The left wing of a hand-thrown survey aeroplane; every gram counts. Datum: x forward from the root's leading edge, y left from the aircraft's centre, z up from the underside.

- Root at y = 78, against a flat-bottomed stub of 241 mm chord, 25 mm thick.
- Carbon sleeves from the root: 12 mm × 210 at x −72, z 11; 8 mm × 90 at x −154, z 9. They take the aircraft's 10 and 6 mm joiners, the main one as far as y = 265. A 10 mm spar follows from y = 265 to 445.
- Nut flange, 15 mm, at x −124, z 11.
- Servo 22.8 × 12.2 mm on its side: output axis at x −108.5, z 6, ears at y 481. Its lead has a plug and socket at y 440, together 28 × 8 × 2.6 mm and on edge, and leaves the root at x −105.
- Aileron 170 × 39 mm at the trailing edge, centred on y = 504, moving 20° each way.
- A 3 mm cover closes the underside to y = 578, between 10.5 and 74 percent of the chord, but only ahead of x −89 from y 422 to 514.
- Lift 43 N; area at least 0.11 m²; tip within y = 750.
- 3,000 a year.

Lift is spread over a large, light body, so the wing is moulded in EPO bead foam, in a tool parted along the leading and trailing edges. The flat underside lets the pockets draw downward, most of them with 2° of draft, and lets the cover lie flush.

The chord falls from 241 to 195 mm at y = 580. The tip then sweeps back and rises 17.5 mm, ending at y = 675. That gives 0.124 m².

Solid, the panel would be about 1.9 litres, or 280 g at 150 g a litre. It is therefore hollowed from below into bays, with ribs from 3.5 mm thick between them and 4 mm of skin on top. Beside the main sleeve about 3 mm of foam remains. The trailing edge is 2.8 mm thick so that beads fill it.

Outside the spar's end the foam carries about 1.5 N m by itself, which needs a load test.

The model, in build123d:

```python
"""Left wing."""

import math
from collections import namedtuple
from functools import cache
from build123d import *

DRAFT = 2
EDGE = 2.8  # trailing edge, thick enough for the beads to fill
FRONT_STATIONS = (0.0125, 0.05, 0.1, 0.2)
BACK = [(0.3, 1), (0.4, 0.97), (0.5, 0.885), (0.6, 0.75), (0.75, 0.48)]
WING_NOSE, WING_OVER = 0.3, (0.466, 0.675, 0.82, 0.97)
WING_UNDER = [(0.0125, 0.135), (0.05, 0.025), (0.1, 0), (1, 0)]  # flat bottom
HALF_SPAN = 675
ROOT_Y, WING_Z, WING_PARTS = 78, 119, 20
WING = [(ROOT_Y, 0, -241, 0, 25), (580, -18, -213, 0, 20), (600, -21, -212, 0.3, 19.5), (616, -28, -210.5, 1.5, 18), (630, -40, -208.5, 3.5, 16),
        (641, -52, -207, 6, 14), (650, -65, -205.5, 8.5, 12), (657, -80, -204, 10.5, 10), (663, -97, -202.5, 12.5, 8), (668, -117, -201, 14.5, 6.3),
        (672, -140, -200, 16, 4.8), (674, -162, -199.5, 17, 3.8), (HALF_SPAN, -184, -199, 17.5, 3.2)]
AILERON_Y, AILERON_CHORD, AILERON_HALF, AILERON_THROW = 504, 39, 85, 20
HINGE_GAP = 1.6
END_GAP = 1
TAPE_W = 12.5
TAPE_SEAT = 0.25
TAPE_SHORT = 4
HORN_DROP = 17
ARM_R = 11
LINK_L = 68
ROD_STEP = 4.8
SERVO_L = 22.8
SERVO_W = 12.2
SERVO_DOWN = 15.9
SERVO_AX = 6.1
SERVO_EARS = 32.3
SERVO_EAR_T = 2.5
SERVO_TOP = 10.8
ARM_Z = 14.25
SERVO_LEAD_Z = -12
MAIN_X, MAIN_Z, REAR_X, REAR_Z = -72, 130, -154, 128
MAIN_JOINER, MAIN_SLEEVE, WING_SPAR = (10, 8, 530), (12, 10.1, 210), (10, 8, 180)
REAR_SLEEVE = (8, 6.1, 90)
SPAR_Y = MAIN_JOINER[2] / 2 + 0.25  # the spar's inner end stops the joiner
LOCK_X = -124
NUT_FLANGE = 15
PLUG_X = -105
TUNNEL = (12, 5)
COVER_T, COVER_R, COVER_LEDGE, COVER_FRONT, COVER_REAR = 3, 5, 3.5, 0.105, 0.74  # under the wing; its edges are parts of the chord
COVER_NOTCH, COVER_END_Y = (-89, 422, 514), 578  # round the servo and its plug: its front edge and its two sides
BAYS_Y, BAY_SKIN, SPAR_WALL = [(85, 168), (172, 262), (266, 357), (361, 452)], 4, 3
LEAD_W = 4
LEAD_X = -95
CUT = Mode.SUBTRACT


def tan(degrees):
    return math.tan(math.radians(degrees))


def across(x, y, z):
    """A place whose z axis points to the left."""
    return Pos(x, y, z) * Rot(-90, 0, 0)


def block(x, y, z):
    return Solid.make_box(x[1] - x[0], y[1] - y[0], z[1] - z[0], Plane((x[0], y[0], z[0])))


def skin_line(front, thick, edge):
    return [*((f, h * thick) for f, h in zip(FRONT_STATIONS, front)), *((f, edge + (thick - edge) * h) for f, h in BACK), (1, edge)]


def foil(y, lead, trail, z, over, nose, under):
    """An aerofoil at station y: one curve round the nose, and a straight run to the trailing edge on each side."""
    spot = lambda f, h: Vector(lead + (trail - lead) * f, y, z + h)
    curve = [*((-math.sqrt(f), spot(f, h)) for f, h in over[-2::-1]), (0, spot(0, nose)), *((math.sqrt(f), spot(f, h)) for f, h in under[:-1])]
    ways = [(spot(*side[-1]) - spot(*side[-2])) * (2 * run / (side[-1][0] - side[-2][0])) for side, run in ((over, curve[0][0]), (under, curve[-1][0]))]
    corners = [spot(*p) for p in (under[-2], under[-1], over[-1], over[-2])]
    return Wire([Edge.make_spline([p for _, p in curve], ways, parameters=[run for run, _ in curve], scale=False), *map(Edge.make_line, corners, corners[1:])])


def wing_foil(y, lead, trail, rise, thick, edge=EDGE):
    return foil(y, lead, trail, rise, skin_line(WING_OVER, thick, edge), WING_NOSE * thick, [(f, h * thick) for f, h in WING_UNDER])


def straight_row(rows, y):
    """The row at y, in the straight part of a panel."""
    t = (y - rows[0][0]) / (rows[1][0] - rows[0][0])
    return [a + (b - a) * t for a, b in zip(*rows[:2])]


def panel_rows(rows, parts):
    """All sections of a panel: its straight part is cut into parts, about as long as the steps round the tip."""
    return [*(straight_row(rows, rows[0][0] + (rows[1][0] - rows[0][0]) * k / parts) for k in range(parts)), *rows[1:]]


@cache
def wing_skin():
    return Solid.make_loft([wing_foil(*row) for row in panel_rows(WING, WING_PARTS)])


Control = namedtuple("Control", "hinge servo link length wedge inner outer throw")


def control(rows, station, chord, inner, outer, servo_z, throw, sides):
    """Hinge, servo and pushrod of one surface, in its panel. The hinge lies in the upper skin, parallel to the trailing edge; sides is 2 if both skins slope."""
    _, lead, trail, _, thick = straight_row(rows, station)
    sweep = math.degrees(math.atan2(rows[1][2] - rows[0][2], rows[1][0] - rows[0][0]))
    tilt = math.atan2(BACK[-1][1] * (thick - EDGE) / sides, (1 - BACK[-1][0]) * (lead - trail))
    level = Pos(trail, station, 0) * Rot(0, 0, -sweep) * Pos(chord, 0, 0)
    top = EDGE / sides + chord * math.tan(tilt)
    eye = Vector(HORN_DROP * math.sin(tilt), 0, top - HORN_DROP * math.cos(tilt))
    climb = math.asin((servo_z - ARM_R - eye.Z) / LINK_L)
    return Control(hinge=level * Pos(0, 0, top) * Rot(0, -math.degrees(tilt), 0),
                   servo=level * across(eye.X + LINK_L * math.cos(climb), -ARM_Z - ROD_STEP / 2, servo_z),
                   link=level * Pos(eye) * Rot(0, -math.degrees(climb), 0),
                   length=chord / math.cos(tilt), wedge=sides * math.degrees(tilt), inner=inner, outer=outer, throw=throw)


AILERON = control(WING, AILERON_Y, AILERON_CHORD, AILERON_HALF, AILERON_HALF, SERVO_W / 2, AILERON_THROW, 1)


def tape_length(surface):
    return surface.inner + surface.outer - 2 * TAPE_SHORT


def tape_place(surface):
    return Pos(0, (surface.outer - surface.inner) / 2, -TAPE_SEAT)


def tape_seat(surface):
    half = tape_length(surface) / 2 + 0.5
    return tape_place(surface) * block((-TAPE_W / 2 - 0.3, TAPE_W / 2 + 0.3), (-half, half), (0, 3))


def surface_notch(surface, past=0):
    return surface.hinge * block((-surface.length - 8, HINGE_GAP / 2), (-surface.inner - END_GAP - past, surface.outer + END_GAP), (-20, 2))


def servo_pocket(surface, lead_x):
    """Room for a servo on its side, for its arm, and for its lead as far as the channel at lead_x."""
    rear, reach = SERVO_AX - SERVO_L, lead_x - surface.servo.position.X
    ear = (SERVO_EARS - SERVO_L) / 2
    with BuildPart() as pocket:
        with BuildSketch(Plane.XZ.offset(SERVO_W / 2)):
            for x0, x1, z0, z1 in ((rear, SERVO_AX, -SERVO_DOWN, SERVO_TOP), (rear - ear, SERVO_AX + ear, 0, SERVO_EAR_T), (-10, 9, SERVO_TOP, ARM_Z + 3), (0, reach + LEAD_W / 2, SERVO_LEAD_Z - 7, SERVO_LEAD_Z + 2.5)):
                with Locations(((x0 + x1) / 2, (z0 + z1) / 2)):
                    Rectangle(x1 - x0 + 0.3, z1 - z0 + 0.3)
        extrude(amount=-SERVO_W - 4, taper=-DRAFT)
    return surface.servo * pocket.part


def groove(x, z, width, y0, y1, floor):
    """A round-topped channel along the span, open downward, for a tube whose axis lies at x and z."""
    r, flare = width / 2, (z - floor) * tan(DRAFT)
    with BuildPart() as channel:
        with BuildSketch(Plane.XZ.offset(-y1)):
            with BuildLine():
                ThreePointArc((x - r, z), (x, z + r), (x + r, z))
                Polyline((x + r, z), (x + r + flare, floor), (x - r - flare, floor), (x - r, z))
            make_face()
        extrude(amount=y1 - y0)
    return channel.part


def chord_x(y, part):
    _, lead, trail, _, _ = straight_row(WING, y)
    return round(lead + (trail - lead) * part, 1)


def cover_corners(root, grow=0):
    notch_x, inner, outer, end = COVER_NOTCH[0] - grow, COVER_NOTCH[1] + grow, COVER_NOTCH[2] - grow, COVER_END_Y + grow
    front, rear = (lambda y: (chord_x(y, COVER_FRONT) + grow, y)), (lambda y: (chord_x(y, COVER_REAR) - grow, y))
    return [front(root), front(end), rear(end), rear(outer), (notch_x, outer), (notch_x, inner), rear(inner), rear(root)]


def bay_roof(y, lead, trail, *_):
    """The upper skin less its wall, in flats, at station y."""
    _, root_lead, root_trail, _, thick = WING[0]
    size = (lead - trail) / (root_lead - root_trail)
    line = [(lead + (trail - lead) * f, y, h * size - BAY_SKIN) for f, h in skin_line(WING_OVER, thick, EDGE)[2:-1]]
    return Wire.make_polygon([*line, (line[-1][0], y, 0), (line[0][0], y, 0)])


def wing_bays():
    """Hollows ahead of the spar and behind it; the first rear one stops at the rear sleeve, and two more lie beyond the spar, round the servo."""
    front, rear = (lambda y: chord_x(y, COVER_FRONT) - COVER_LEDGE), (lambda y: chord_x(y, COVER_REAR) + COVER_LEDGE)
    wall = MAIN_SLEEVE[0] / 2 + SPAR_WALL
    behind_spar = [*BAYS_Y[1:-1], (BAYS_Y[-1][0], COVER_NOTCH[1] - COVER_LEDGE)]
    cells = [*((span, front, lambda y: MAIN_X + wall) for span in BAYS_Y), *((span, lambda y: MAIN_X - wall, rear) for span in behind_spar),
             ((BAYS_Y[0][0] + 6, BAYS_Y[0][1]), lambda y: MAIN_X - wall, lambda y: REAR_X + REAR_SLEEVE[0] / 2 + SPAR_WALL),
             ((BAYS_Y[-1][1] + 4, COVER_NOTCH[2]), front, lambda y: COVER_NOTCH[0] + COVER_LEDGE), ((COVER_NOTCH[2] + COVER_LEDGE, COVER_END_Y - COVER_LEDGE), front, rear)]
    with BuildPart() as bays:
        with BuildSketch(Plane.XY.offset(COVER_T - 1)) as plan:
            for (y0, y1), ahead, behind in cells:
                Polygon((ahead(y0), y0), (ahead(y1), y1), (behind(y1), y1), (behind(y0), y0), align=None)
            fillet(plan.vertices(), 4)
        extrude(amount=WING[0][4], taper=DRAFT)
        add(Solid.make_loft([bay_roof(*row) for row in WING[:2]], ruled=True), mode=Mode.INTERSECT)
    return bays.part


def cover_outline(root, grow=0):
    with BuildSketch() as plan:
        Polygon(*cover_corners(root, grow), align=None)
        fillet(plan.vertices().filter_by(lambda v: v.Y > root + 1), COVER_R)
    return plan.sketch


@cache
def wing_pockets():
    """All that is moulded into the wing from below."""
    main, rear, root = MAIN_Z - WING_Z, REAR_Z - WING_Z, ROOT_Y - 3
    lead_end = (AILERON.servo * Pos(0, 0, SERVO_LEAD_Z - 5)).position.Y
    with BuildPart() as pockets:
        extrude(Pos(0, 0, -2) * cover_outline(root, 0.3), COVER_T + 2)
        add(groove(MAIN_X, main, MAIN_SLEEVE[0] + 0.1, root, ROOT_Y + MAIN_SLEEVE[2], 2))
        add(groove(MAIN_X, main, WING_SPAR[0] + 0.1, ROOT_Y + MAIN_SLEEVE[2], SPAR_Y + WING_SPAR[2] + 0.5, 2))
        add(groove(REAR_X, rear, REAR_SLEEVE[0] + 0.1, root, ROOT_Y + REAR_SLEEVE[2], 2))
        add(groove(LOCK_X, main, NUT_FLANGE + 0.6, root, ROOT_Y + 3, 2))
        add(block((PLUG_X - TUNNEL[0] / 2, PLUG_X + TUNNEL[0] / 2), (root, ROOT_Y + 28), (2, main + TUNNEL[1] / 2)))
        with BuildSketch(Plane.XY.offset(-2)):
            Polygon(*((x + way * LEAD_W / 2, y) for way in (1, -1) for x, y in ((PLUG_X, ROOT_Y + 24), (LEAD_X, lead_end))[::way]), align=None)
        extrude(amount=main + 2)
        add([servo_pocket(AILERON, LEAD_X), wing_bays()])
    return [pockets.part, surface_notch(AILERON)]


@cache
def make_left_wing():
    with BuildPart() as wing:
        add(wing_skin())
        add([*wing_pockets(), AILERON.hinge * tape_seat(AILERON)], mode=CUT)
    return wing.part


result = make_left_wing()
```
